Three 200 V phases and earth enter a servo motor through this socket. Its datum is the motor's plug pad at z = 0, z up, with the cable toward -y. The pad has a pocket of 14.6 × 5.6 mm, 1.5 mm deep, centred at y = 2.4, and below it a window of 13.2 × 4.6 mm. Four pins, 0.7 mm thick with 1.2 mm barbed barrels, stand at x = ±1.5 and ±4.5, y = 2.4. They are pushed in from below until the barrels stop at z = -0.8, and rise to 3.2 mm, the earth pin to 3.9 mm. An earth lug lies under the socket at z = -2.7. The plug's nose, 11.8 × 3.4 mm, ends at z = 0.2, and its plate begins at 4.6. No pin may touch before the nose is guided. Resin is cast behind the socket; 50,000 a year.

Live pins at a pitch of 3 mm call for a flame-retardant plastic that keeps its size: PBT-GF30 V0, moulded.

- The shroud is 4.4 mm high. The nose enters it 0.5 mm before reaching the earth pin's tip, and 0.2 mm remains under the plug's plate.
- Its mouth is 12 × 3.6 mm, 0.1 mm larger a side than the nose, with a 0.3 mm chamfer. The walls are about 0.85 mm thick with 0.6° of draft.
- A foot of 14.4 × 5.4 mm fills the pocket to 1.5 mm. A smaller block goes on into the window and ends at z = -2.7, on the earth lug.
- Each pin has a stepped hole: 0.75 mm through the upper 0.8 mm, then 1.2 mm. The step stops the barrel, and the barb bites in the wider part.
- Along the floor between pins, 3 - 0.7 = 2.3 mm separates the phases.

CAD program (build123d, mm):

```python
"""Power socket."""

from build123d import *

LEAD_IN = 0.3
MOULDED_PLAY = 0.2  # comes off what slips into or over a moulding
EARTH_POCKET_H = 3.2
LUG_T = 0.5
SOCKET_T, SOCKET_R, SOCKET_FOOT = 1.5, 1.6, EARTH_POCKET_H - LUG_T
POWER_SOCKET, POWER_WINDOW, POWER_ROW_Y = (14.6, 5.6), (13.2, 4.6), 2.4
POWER_NOSE = (11.8, 3.4)
SIGNAL_NOSE = (7.5, 4.9)
NOSE_R = 0.6
SHROUD_H, SHROUD_WALL, MATING_DRAFT = 4.4, 0.85, 0.6
POWER_PITCH = 3
CONTACT = (1.2, 0.7)
PIN_FLOOR = 0.8
KEY_CORNER = (2.2, -0.4)
KEY_R = 0.4
KEY_H = 3.8
POWER_PINS = [((k - 1.5) * POWER_PITCH, POWER_ROW_Y) for k in range(4)]  # U, V, W, earth


def slab(size, radius, plane=Plane.XY, at=(0, 0)):
    with BuildSketch(plane) as outline:
        with Locations(at):
            RectangleRounded(*size[:2], radius)
    return outline.sketch


def circles(spots, d, plane=Plane.XY):
    with BuildSketch(plane) as outline:
        with Locations(*spots):
            Circle(d / 2)
    return outline.sketch


def shroud_size(nose):
    return [v + MOULDED_PLAY + 2 * SHROUD_WALL for v in nose]


def key_post(key, height, play=0):
    """The key fills the front corner of the shroud on that side, and reaches into the middle of its wall."""
    (x, y), (w, l) = (KEY_CORNER[0] - play, KEY_CORNER[1] + play), [(v + MOULDED_PLAY + SHROUD_WALL) / 2 for v in SIGNAL_NOSE]
    with BuildPart() as post:
        extrude(slab((w - x, y + l), KEY_R, Plane.XY.offset(height), (key * (w + x) / 2, (y - l) / 2)), -height, taper=-MATING_DRAFT)
    return post.part


def pin_cavities(pins, contact):
    with BuildPart() as cavities:
        extrude(circles(pins, contact[1] + 0.05), -PIN_FLOOR)
        extrude(circles(pins, contact[0], Plane.XY.offset(-PIN_FLOOR)), PIN_FLOOR - SOCKET_FOOT)
    return cavities.part


size = POWER_SOCKET
window = POWER_WINDOW
nose = POWER_NOSE
centre = (0, POWER_ROW_Y)
pins = POWER_PINS
contact = CONTACT
key = 0

mouth = [v + MOULDED_PLAY for v in nose]
with BuildPart() as body:
    extrude(slab(shroud_size(nose), NOSE_R + SHROUD_WALL, at=centre), SHROUD_H, taper=MATING_DRAFT)
    extrude(slab(mouth, NOSE_R, Plane.XY.offset(SHROUD_H), centre), -SHROUD_H, taper=MATING_DRAFT, mode=Mode.SUBTRACT)
    chamfer(body.faces().sort_by(Axis.Z)[-1].inner_wires()[0].edges(), LEAD_IN)
    if key:
        add(key_post(key, KEY_H))
    extrude(slab([v - MOULDED_PLAY for v in size], SOCKET_R, at=centre), -SOCKET_T)
    extrude(slab([v - 2 * MOULDED_PLAY for v in window], SOCKET_R, at=centre), -SOCKET_FOOT)
    add(pin_cavities(pins, contact), mode=Mode.SUBTRACT)

result = body.part
```
